A safety latch on the overhead hook of a tool balancer must spring shut and take about 3 N at its tip, 20.7 mm from the pivot, before it starts to open. The spring sits round the latch's 3 mm rivet, from which all positions are taken, with x toward the hook's opening and y up: a fixed lug 2.6 mm thick stands in the middle, with its upper edge passing just under (−3.7, 6.5) mm, and the latch is a U 11.9 mm wide inside, whose web has its inner face at x = 4.0 mm and swings 44° away from the opening. Beside the lug, the hook's body comes within 3.52 mm of the pivot, oil mist is present, and the yearly need is 20,000.

One length of 0.8 mm spring steel wire is bent into two mirrored coils, one on each side of the lug. The bridge between them rests on the lug's upper edge, and the two free legs push on the latch's web, so the spring needs no fixing.

The hook's body limits the coils to 7.0 mm outside. Each has about 4.5 turns and is 4.5 mm long, which fills the 4.65 mm between lug and latch. The inside is 5.4 mm, so the coils stay clear of the 3 mm rivet as they tighten.

Each coil gives about 44 N mm a radian. Fitted with 45° of wind, the pair holds the latch's tip with 2 × 44 × 0.785/20.7 = 3.3 N. Fully open, at 89°, each coil carries 68 N mm, and the wire sees 32 × 68/(π × 0.8³) = 1,350 MPa, or about 1,500 MPa with the coil's curvature. That calls for hard-drawn spring wire.

CAD program (CadQuery, mm):

```python
"""Top latch spring, drawn as fitted, with 45° of wind. It is coiled with its two free legs 45° further from the bridge, their ends at 31.8° instead of 76.8°."""

from math import acos, cos, degrees, radians, sin
import cadquery as cq

TOP_LUG_T = 2.6
LATCH_WIRE = 0.8
LATCH_COIL_R = 3.1
LATCH_PITCH = 0.82
LATCH_COILS = 4
LATCH_LEGS = (7.5, 119.3), (15, 76.8)  # radius and angle of the bridge on the lug and of the ends on the latch


def polar(r, angle):
    return cq.Vector(r * cos(radians(angle)), r * sin(radians(angle)), 0)


def torsion_path(coil_r, pitch, turns, first, last):
    """A right-hand coil on z = 0 with a straight leg to each of two points, given by radius and angle."""
    start = first[1] + degrees(acos(coil_r / first[0]))
    wrap = (last[1] - degrees(acos(coil_r / last[0])) - start) % 360 + 360 * turns
    helix = cq.Wire.makeHelix(pitch, pitch * wrap / 360, coil_r)
    coil = helix.rotate(cq.Vector(0, 0, 0), cq.Vector(0, 0, 1), start).Edges()[0]
    return polar(*first), coil, polar(*last) + cq.Vector(0, 0, coil.endPoint().z)


bridge, coil, end = torsion_path(LATCH_COIL_R, LATCH_PITCH, LATCH_COILS, *LATCH_LEGS)
gap = TOP_LUG_T / 2 + LATCH_WIRE / 2 + 0.1
bend_r = 1.5 * LATCH_WIRE

up = cq.Vector(0, 0, 1)
foot = bridge - up * gap
bend_start = bridge - up * bend_r
bend_end = bridge + (coil.startPoint() - bridge).normalized() * bend_r
path = cq.Wire.assembleEdges(
    [
        cq.Edge.makeLine(foot, bend_start),
        cq.Edge.makeTangentArc(bend_start, up, bend_end),
        cq.Edge.makeLine(bend_end, coil.startPoint()),
        coil,
        cq.Edge.makeLine(coil.endPoint(), end),
    ]
)

result = (
    cq.Workplane("XY", origin=foot.toTuple())
    .circle(LATCH_WIRE / 2)
    .sweep(path, transition="transformed")
    .translate((0, 0, gap))
    .mirror("XY", union=True)
)
```
